For the finger side of a locking plier we want a comfortable cover over a pressed steel handle. Datum: the corner where the two straight outer faces of the handle's back would meet if the bend between them were sharp. The bend is rounded, and the straight grip part begins at x = 10.9; x runs rearward along that part's outer face, y into the handle.

The steel is a channel 12 mm wide outside, with 2.7 mm outer radii, open toward +y, and ends at x = 73.8. Its walls reach y = 13 near x = 30, 5.1 at x = 46 and 2.6 at the end. A 5 mm hole goes through the back at x = 67.5.

A release lever with a paddle 8.7 mm wide lies in the open side, on a pin at (29, 8.5), and reaches 48 mm behind it. A finger presses the paddle in by 6.6 degrees, with up to 150 N. Something has to stop it there, when its end is down to y = 2.

The cover goes on from the rear and must stay on under a 300 N squeeze with oily hands. Quantity: 200,000 a year.

Polypropylene stands oil and has the spring for a snap fit, so the cover is one injection moulding. The core pulls out toward the jaws, and the drafted room is made tight again by straight ribs, 0.04 mm over size on each side.

A round barb, 4.7 mm across and 0.75 mm high, snaps into the handle's hole. It ramps up from the jaw side, so the steel rides over it, and its rear edge is square. That edge would hold the core, so a slide 5 mm wide shapes the barb and the floor from there to the steel's end, and draws out through the open side, toward +y. The core is forked to pass on both sides of the barb.

The side toward the lever stays open. A slot 9.2 mm wide gives the paddle 0.25 mm on each side. Behind the steel's end the slot has a floor at y = 2, and the paddle lands on it at the end of its stroke. The moulding runs on to x = 80, so it covers the cut end of the steel.

The finger side is rounded and has three notches, 1 mm deep. The edges next to the paddle are bevelled.

The part in CadQuery (millimetres):

```python
"""Moving grip."""

import cadquery as cq

SHEET = 1.5
END_X = 84
HANDLE_R = 1.2
HANDLE_W = 9
PADDLE_W = 8.7
MOVING_GRIP = [(14.6, -1.6, 20.6, 10.4, 13.6), (13.6, -2.8, 21.2, 11.8, 14.8), (16.3, -4.6, 23.6, 13.1, 15.4), (21, -5.2, 28, 14.2, 15.6), (27, -2.5, 34, 13.6, 15.4),
               (37, -2.6, 41, 11.3, 15.2), (47, -3.2, 49, 7.9, 15), (58, -4, 58, 5.5, 14.8), (69, -3.6, 69.5, 5.6, 14.6), (75, -3.3, 75.5, 2.6, 14.4),
               (79.4, -2.6, 79.6, 0.8, 10.5), (80, -1.5, 80, 0, 4)]
MOVING_NOTCHES = [(40.5, -2.8), (53.5, -3.7), (66, -3.7)]
LEVER_SLOT, SLOT_FLOOR = PADDLE_W + 0.5, 2  # the paddle sinks into the slot to release
GRIP_ROOF = [(73.8, 2.9), (46, 5.3), (28, 15)]
NOTCH_R, NOTCH_DEPTH, NOTCH_SWEEP, GRIP_BEVEL = 4, 1, 16, 1.3
GRIP_LEAN = 0.02  # draft from the parting line
CORE_LEAN, RIB_W, GRIP_FIT = 0.01, 1.2, 0.04  # the grips' rooms are drafted, and straight ribs hold the steel tight
MOVING_RIB_Y = 3.4
BARB_D = 4.7
BARB_H = 0.75
MOVING_BARB_X = 67.5


def quarter(middle, u, v, fullness):
    """The edges of a grip's section from middle + u to middle + v: a rounded corner, or without fullness a bevelled one."""
    if fullness:
        points = (u, u * (1 - GRIP_LEAN) + v * fullness, (u + v) * ((1 + fullness) / 2), u * fullness + v, v)
        return [cq.Edge.makeBezier([middle + p for p in points])]
    bevel = min(GRIP_BEVEL, 0.6 * u.Length)
    points = (u, u * (1 - GRIP_LEAN) + v * (1 - bevel / v.Length), u * (1 - bevel / u.Length) + v, v)
    return cq.Wire.makePolygon([middle + p for p in points], close=False).Edges()


def grip_body(rows, fullness):
    """A loft through sections on a smooth curve inside the rows. fullness: of the lower and upper corners."""
    for _ in range(2):
        rows = [rows[0], *([p + (q - p) * k for p, q in zip(a, b)] for a, b in zip(rows, rows[1:]) for k in (0.25, 0.75)), rows[-1]]
    wires = []
    for x0, y0, x1, y1, width in [rows[0], *rows[2:-2], rows[-1]]:
        low, high = cq.Vector(x0, y0, 0), cq.Vector(x1, y1, 0)
        middle = (low + high) * 0.5
        wires.append(cq.Wire.assembleEdges([
            edge
            for side in (1, -1)
            for end, k in zip((low, high), fullness)
            for edge in quarter(middle, end - middle, cq.Vector(0, 0, side * width / 2), k)
        ]))
    return cq.Solid.makeLoft(wires)


def notches(places, out):
    """Finger notches across a grip's back, which faces along out."""
    rise = -out * (NOTCH_SWEEP - NOTCH_R + NOTCH_DEPTH)
    return [cq.Solid.makeTorus(NOTCH_SWEEP, NOTCH_R, cq.Vector(x, y + rise, 0), cq.Vector(1, 0, 0)) for x, y in places]


def barb(x, y, way, height=BARB_H):
    """A round stud at x on the face at y. It stands out along way, and its top is a ramp that falls toward the jaws."""
    r = BARB_D / 2
    ramp = (
        cq.Workplane("XY", origin=(x, y, 0))
        .polyline([
            (-2 * r, -way * 2 * height),
            (2 * r, -way * 2 * height),
            (2 * r, way * (3 * r / 4 - 0.1)),
            (-2 * r, way * (-r / 4 - 0.1)),
        ])
        .close()
        .extrude(BARB_D, both=True)
    )
    return cq.Workplane("XZ", origin=(x, y, 0)).circle(r).extrude(height, both=True).intersect(ramp)


def drafted(end, rows, z, radius):
    """A room that widens from its end toward the jaws. rows: (x, floor, roof); radius: of its lower corners."""
    wires = []
    for x, y0, y1 in rows:
        play = CORE_LEAN * (end + 10 - x)
        low, high, side = y0 - play, y1 + play, z + play
        section = cq.Workplane("YZ", origin=(x, 0, 0)).moveTo(high, -side).lineTo(high, side)
        if radius:
            section = (
                section.lineTo(low + radius, side)
                .tangentArcPoint((low, side - radius), relative=False)
                .lineTo(low, radius - side)
                .tangentArcPoint((low + radius, -side), relative=False)
            )
        else:
            section = section.lineTo(low, side).lineTo(low, -side)
        wires.append(section.close().val())
    return cq.Workplane(obj=cq.Solid.makeLoft(wires, True))


def moving_grip_room():
    z, end = HANDLE_W / 2 + SHEET, GRIP_ROOF[0][0]
    roof = (
        cq.Workplane("XY")
        .polyline([(0, -1), (end, -1), *GRIP_ROOF, (0, 16)])
        .close()
        .extrude(8, both=True)
    )
    side_ribs = (
        cq.Workplane("YZ")
        .pushPoints([(MOVING_RIB_Y, s * (z - GRIP_FIT + 2)) for s in (1, -1)])
        .rect(RIB_W, 4)
        .extrude(END_X)
    )
    floor_ribs = (
        cq.Workplane("YZ")
        .pushPoints([(-2, s * (BARB_D + 1.5 * RIB_W) / 2) for s in (1, -1)])
        .rect(4, RIB_W)
        .extrude(END_X)
    )
    slot_end = cq.Workplane("XY", origin=(end, SLOT_FLOOR, 0)).box(8, 6, LEVER_SLOT, centered=(False, False, True))
    return (
        drafted(end, [(0, 0, 20), (end, 0, 20)], z, HANDLE_R + SHEET)
        .intersect(roof)
        .union(drafted(end, [(0, 2, 20), (end, 2, 20)], LEVER_SLOT / 2, 0))
        .cut(side_ribs)
        .cut(floor_ribs)
        .cut(barb(MOVING_BARB_X, 0, 1))
        .union(slot_end)
    )


def moving_grip_skin():
    return cq.Workplane(obj=grip_body(MOVING_GRIP, (0.6, None)).cut(*notches(MOVING_NOTCHES, -1)))


result = moving_grip_skin().cut(moving_grip_room())
```
